- Number: 150 a year, one per gun.
- Job: one of two side pieces that form the fixed jaw of a scissor-type spot welding gun. It joins the lower arm's block, the main pivot and the actuator's trunnion.
- Datum: pivot axis; x to the rear, z up. The inner face lies 55 mm from the gun's middle.
- Pivot: an insulating ring with a 52 mm spigot and a 98 mm flange outside.
- Arm block: flat side from x = -72 to 40, z = -102 to -44.
- Trunnion pin: at x = 211, z = 266, with a 30 mm seat and a 62 mm head.
- Balance cylinder's stud: at x = 146, z = 175, held by an M12 screw.
- Load at full weld force: 4.1 kN rearward at the trunnion, 5.1 kN at the pivot.
- Room: the moving lever comes to 1 mm inside the inner face, and the flange of the actuator's bush to 0.2 mm, round the trunnion; an air cylinder stands 31 mm outside that face. The transformer box begins at x = 195, up to z = 92.
- It comes off for service and must go back true.

All four neighbours lie in one plane, so a flat 15 mm plate of 7075-T6 joins them without bends or joints. Its outline is a band drawn round them: radius 72 mm at the pivot, 32 at the trunnion, and a foot that covers the arm block.

The worst moment is at the pivot: 4.1 kN x 268 mm = 1.1 kNm. The plate is about 156 mm wide there with a 52 mm bore, which gives some 20 MPa. Stiffness matters more than strength, because any bending shows at the electrodes.

Both bores and the two dowel holes are milled in one set-up from the inner face, so pivot, trunnion and arm stay in line. Six M10 screws clamp the plate to the block. The dowel holes are reamed to 8.03 mm, so the plate slips off for service. Ring, pin and stud screw straight into the plate.

CAD program (CadQuery, mm):

```python
"""Near side plate, laid flat: the pivot axis is the z axis, the inner face lies on z = 0 and the outer one on top.

The brief's x and z lie in the XY plane, turned 55 degrees clockwise about the pivot as seen from above.
"""

from math import acos, atan2, cos, degrees, hypot, radians, sin
import cadquery as cq

TRUNNION = (211, 266)
STUD = (146, 175)
PLATE_T = 15
FRONT, BLOCK_REAR = -72, 40
COLUMNS, DOWEL_COLUMNS = (-59, -17, 25), (-38, 4)
LOWER_ROWS, LOWER_DOWEL_Z = (-55, -90), -72
DOWEL_SLIP = 8.03                       # reamed over in what is taken off for service
SIDE_FOOT = -105
SIDE_LEAN = 55
EAR_R = 32
SPARE_HOLE = (105, 135)
RING_SPIGOT = 52
RING_CIRCLE = 38
RING_CLOCK = 257
PIN_BUSH_D = 30
TRUNNION_CIRCLE = 22
LEAD = 0.5
CLEAR = {4: 4.5, 5: 5.5, 6: 6.6, 8: 9, 10: 11}


def polar(r, angle, about=(0, 0)):
    return about[0] + r * cos(radians(angle)), about[1] + r * sin(radians(angle))


def circle_of(r, count, start=0, about=(0, 0)):
    return [polar(r, start + 360 * k / count, about) for k in range(count)]


def wrap(*circles):
    """The outline that a band makes round circles (x, y, r), given anticlockwise."""
    pairs = list(zip(circles, circles[1:] + circles[:1]))
    normals = [degrees(atan2(b[1] - a[1], b[0] - a[0]) - acos((a[2] - b[2]) / hypot(b[0] - a[0], b[1] - a[1]))) for a, b in pairs]
    outline = cq.Workplane("XY").moveTo(*polar(circles[0][2], normals[0], circles[0]))
    for (a, b), start, end in zip(pairs, normals, normals[1:] + normals[:1]):
        middle = start + (end - start) % 360 / 2
        outline = outline.lineTo(*polar(b[2], start, b)).threePointArc(polar(b[2], middle, b), polar(b[2], end, b))
    return outline.close()


LOWER_BOLTS = [(x, z) for x in COLUMNS for z in LOWER_ROWS]
LOWER_DOWELS = [(x, LOWER_DOWEL_Z) for x in DOWEL_COLUMNS]
CAP_ANGLE = 60

dowel_holes = cq.Workplane("XY").pushPoints(LOWER_DOWELS).circle(DOWEL_SLIP / 2).extrude(9)

plate = (
    wrap((FRONT + 5, SIDE_FOOT + 5, 5), (BLOCK_REAR - 10, SIDE_FOOT + 12, 12), (*TRUNNION, EAR_R), (0, 0, -FRONT))
    .extrude(PLATE_T)
    .faces(">Z").workplane(origin=(0, 0, 0))
    .pushPoints([(0, 0)]).cskHole(RING_SPIGOT, RING_SPIGOT + 2 * LEAD, 90)
    .pushPoints([TRUNNION]).cskHole(PIN_BUSH_D, PIN_BUSH_D + 2 * LEAD, 90)
    .pushPoints(LOWER_BOLTS).hole(CLEAR[10])
    .cut(dowel_holes)
    .pushPoints(circle_of(RING_CIRCLE, 3, RING_CLOCK + 60)).hole(5)
    .pushPoints(circle_of(TRUNNION_CIRCLE, 3, CAP_ANGLE, TRUNNION)).hole(6)
    .pushPoints([SPARE_HOLE]).hole(8)
    .pushPoints([STUD]).hole(12)
)

result = plate.rotate((0, 0, 0), (0, 0, 1), -SIDE_LEAN)        # the plate lies lengthways on its blank
```
